- Seals a moulded encoder cover to a motor's aluminium rear bracket, to IP65. Centre of both faces: the shaft axis.
- Both faces lie about 0.2 mm inside a cross of two 60 x 39.6 mm rectangles, with lobes of 3.4 mm radius and inner corners of 4 mm radius.
- The cover has four stops, 4.6 mm in diameter, round its screws at (16.4, 26.6) and every 90 degrees. They land on the metal and fix the gap at 1.15 mm.
- Four M3 screw tips stand 2.3 mm out of the bracket at (26.6, 16.4) and every 90 degrees.
- The encoder inside needs a clear radius of 26.7.
- About 100 °C at the bracket. 50,000 pieces a year.

With a fixed gap of 1.15 mm, the sheet's thickness sets the squeeze. At 1.5 mm it is 23%, and a sheet 0.2 thin still gets 12%. NBR sheet cut on a steel-rule die is cheap and needs no mould; 100 °C is near its limit, so ageing has to be tested.

The outline follows the cross 0.2 mm inside its edge. A 53.6 mm hole clears the encoder and leaves a band 3 mm wide at the flat sides.

The stops need openings, but a closed hole would leave a weak sliver outside each. Slots 4.9 mm wide run out to the edge instead. The seal passes on their inner side, where 2 mm of rubber remains, so water that follows a cover screw stays outside it. The screw tips get plain 3.4 mm holes.

The model, in FreeCAD:

```python
"""Cover gasket."""

import math
import FreeCAD as App
import Part
from FreeCAD import Vector

LOBE_A, LOBE_B, LOBE_R, SCOOP_R = 26.6, 16.4, 3.4, 4  # the body's section: eight lobes and four scoops
TIE_SPOTS = [(LOBE_A, LOBE_B), (-LOBE_B, LOBE_A), (-LOBE_A, -LOBE_B), (LOBE_B, -LOBE_A)]
COVER_SPOTS = [(-x, y) for x, y in TIE_SPOTS]
M3_CLEAR = 3.4
GASKET_T = 1.5
STOP_CLEAR = 4.9


def upright_edges(shape, height):
    return [e for e in shape.Edges if e.BoundBox.ZLength > height / 2]


def on_diagonal(edge):
    c = edge.CenterOfMass
    return abs(abs(c.x) - abs(c.y)) < 0.01


def body(height, inset=0.0):
    """The motor's section: a cross with eight round lobes and four scoops that clear the mounting bolts."""
    long, short = 2 * (LOBE_A + LOBE_R - inset), 2 * (LOBE_B + LOBE_R - inset)
    cross = Part.makeBox(long, short, height, Vector(-long / 2, -short / 2, 0))
    cross = cross.fuse(Part.makeBox(short, long, height, Vector(-short / 2, -long / 2, 0))).removeSplitter()
    lobes = [e for e in upright_edges(cross, height) if not on_diagonal(e)]
    cross = cross.makeFillet(LOBE_R - inset, lobes)
    scoops = [e for e in upright_edges(cross, height) if on_diagonal(e)]
    return cross.makeFillet(SCOOP_R + inset, scoops)


def slot(centre, width, length, angle, height):
    """A U-shaped pocket whose round end lies about centre and which runs out along angle."""
    pocket = Part.makeBox(length, width, height, Vector(0, -width / 2, 0))
    pocket = pocket.fuse(Part.makeCylinder(width / 2, height)).removeSplitter()
    pocket.Placement = App.Placement(Vector(*centre, 0), App.Rotation(Vector(0, 0, 1), angle))
    return pocket


gasket = body(GASKET_T, 0.2)
gasket = gasket.cut(Part.makeCylinder(LOBE_A + 0.2, GASKET_T))
for x, y in TIE_SPOTS:
    gasket = gasket.cut(Part.makeCylinder(M3_CLEAR / 2, GASKET_T, Vector(x, y, 0)))
for x, y in COVER_SPOTS:  # it seals on the inner side of the cover's stops
    angle = math.degrees(math.atan2(math.copysign(1, y), math.copysign(1, x)))
    gasket = gasket.cut(slot((x, y), STOP_CLEAR, 5, angle, GASKET_T))

result = gasket.removeSplitter()
Part.show(result)
```
